A servo motor turns a robot's base axis through a spur pair and, behind it, a reducer of 36.75 to 1, and this is the gear on the motor. Measured from the motor's mounting face, the shaft is 22 mm in diameter and 55 mm long, with a shoulder at 5 mm, a 6 × 32 mm key centred at 33 mm and an M8 thread in its end. The mating wheel has 76 teeth of module 2, runs at 98 mm centre distance and fills the space from 40 to 56 mm. The gear transmits 19 N m at peak and runs at 2,540 rpm in fluid grease, inside a 68 mm pocket; of the angle that backlash leaves the wheel, 1/36.75 shows at the tool. Yearly need: 300.

The centre distance leaves 2 × 98 / 2 − 76 = 22 teeth. Peak load on a tooth is 19 / 0.022 = 860 N. With a form factor of 0.33, the root stress is 860 / (16 × 2 × 0.33) = 81 MPa, which is light. Wear and backlash matter more, so I use 16MnCr5: turned, hobbed, broached and case-hardened, with bore and flanks ground last. Each tooth is thinned by only 0.04 mm.

The teeth are 18 mm wide and cover the 16 mm wheel with 2 mm over on the motor's side. A 36 mm hub carries them out from the shaft's shoulder.

The whole gear is 51 mm long and so ends 1 mm beyond the shaft. A washer under the end screw then clamps the gear and not the shaft. The keyway runs right through, for the broach, and leaves 4.2 mm of hub over it.

CAD program (CadQuery, mm):

```python
"""Axis 1 pinion. z = 0 lies on the shaft's shoulder, 5 mm from the motor's mounting face, and z runs toward the shaft's end."""

import math
import cadquery as cq

LEAD = 0.5  # lead-in of bores, spigots and shaft ends
KEYWAY = {3: (1.8, 1.4, 3), 5: (3, 2.3, 5), 6: (3.5, 2.8, 6), 8: (3.1, 2, 5)}  # DIN 6885, by width: depth in the shaft and in the hub, height; 8 x 5 is its low key

SERVO_3KW_SHAFT = 22
SERVO_3KW_KEY = (6, 32, 33)  # width, length, middle from the seat


def broken(points):
    """An outline of (diameter, z) or (diameter, z, chamfer) corners as (radius, z) points."""
    flat, out = [cq.Vector(p[0] / 2, p[1]) for p in points], []
    for k, p in enumerate(points):
        sides = (flat[k - 1], flat[(k + 1) % len(flat)]) if len(p) > 2 and p[2] else ()
        out += [flat[k] + (q - flat[k]).normalized() * p[2] for q in sides] or [flat[k]]
    return [(round(v.x, 4), round(v.y, 4)) for v in out]


GEAR_1 = (2, 76, 22)  # module, teeth of the centre wheel and of the pinion


def cut_keyway(body, bore, width, z0, z1):
    key = cq.Workplane("XY", origin=(0, 0, z0)).box(bore / 2 + KEYWAY[width][1], width, z1 - z0, centered=(False, True, False))
    return body.cut(key)


BACKLASH = 0.02


def involute_gap(module, teeth, thin):
    """Radius and half angle of a tooth gap from its root to beyond the tips; `thin` is taken off each tooth."""
    pitch, inv = module * teeth / 2, lambda a: math.tan(a) - a
    base = pitch * math.cos(math.radians(20))
    half = lambda r: math.pi / 2 / teeth + thin / 2 / pitch - inv(math.radians(20)) + inv(math.acos(min(base / r, 1)))
    return [(r, half(r)) for r in (pitch + module * rise for rise in (-1.25, -0.9, -0.5, 0, 0.6, 1.2))]


def cut_teeth(body, module, teeth, z0, z1):
    """Spur teeth; one is centred on x."""
    flank = involute_gap(module, teeth, BACKLASH * module)
    left, right = [[(r * math.cos(a), way * r * math.sin(a)) for r, a in flank] for way in (-1, 1)]
    gap = (
        cq.Workplane("XY", origin=(0, 0, z0))
        .moveTo(*left[-1])
        .spline(left[-2::-1], includeCurrent=True)
        .lineTo(*right[0])
        .spline(right[1:], includeCurrent=True)
        .close()
        .extrude(z1 - z0)
    )
    for k in range(teeth):
        body = body.cut(gap.rotate((0, 0, 0), (0, 0, 1), 360 * (k + 0.5) / teeth))
    return body


def tip_diameter(module, teeth):
    return module * (teeth + 2)


PINION_1_LONG = 51
PINION_1_WIDE = 18
PINION_1 = [(SERVO_3KW_SHAFT + 0.02, 0, LEAD), (36, 0, 1), (36, PINION_1_LONG - PINION_1_WIDE, 1), (tip_diameter(*GEAR_1[::2]), PINION_1_LONG - PINION_1_WIDE, 0.8),
            (tip_diameter(*GEAR_1[::2]), PINION_1_LONG, 0.8), (SERVO_3KW_SHAFT + 0.02, PINION_1_LONG, LEAD)]

pinion = cq.Workplane("XZ").polyline(broken(PINION_1)).close().revolve(360, (0, 0, 0), (0, 1, 0))
pinion = cut_teeth(pinion, *GEAR_1[::2], PINION_1_LONG - PINION_1_WIDE, PINION_1_LONG)
pinion = cut_keyway(pinion, SERVO_3KW_SHAFT, SERVO_3KW_KEY[0], 0, PINION_1_LONG)

result = pinion
```
